- Job: hold the two body plates of a small walking robot apart and parallel.
- The plates are 2 mm aluminium with 3.4 mm holes. Their inner faces must be 28 mm apart, the height of the motors clamped between the same plates.
- M3 × 8 button screws come from outside at both ends.
- Load: the robot weighs 32.4 N and may hang from the upper plate. Assume one spacer takes it all.
- Leads run past it, so it should have no sharp edges.
- Indoors, dry, dusty. 16 a year.

The length is the one size that matters, since a wrong one would bend the plates over the motors. Turning from brass bar faces both ends square at 28 mm, and brass taps cleanly.

I take 6 mm bar. Around an M3 thread that leaves a 1.5 mm wall, and 32.4 N on that ring is under 2 MPa. With the 0.3 mm edge chamfers, the end face still bears on a ring 1 mm wide around the plate's 3.4 mm hole.

A screw 8 mm long reaches 6 mm past the plate, two diameters. Each end is tapped 8 mm deep so the screw cannot bottom before it clamps. The 2.5 mm tapping hole runs right through, so one drilling serves both threads and chips have a way out.

CAD program (CadQuery, mm):

```python
"""Spacer."""

import cadquery as cq

SERVO_H = 28
SPACER_D, SPACER_THREAD, SPACER_EDGE = 6, 8, 0.3

spacer = (
    cq.Workplane("XY")
    .circle(SPACER_D / 2)
    .extrude(SERVO_H)
    .edges("%CIRCLE")
    .chamfer(SPACER_EDGE)
    .faces(">Z")
    .workplane()
    .hole(2.5)
    .faces(">Z")
    .workplane()
    .hole(3, SPACER_THREAD)  # M3
    .faces("<Z")
    .workplane()
    .hole(3, SPACER_THREAD)
)

result = spacer
```
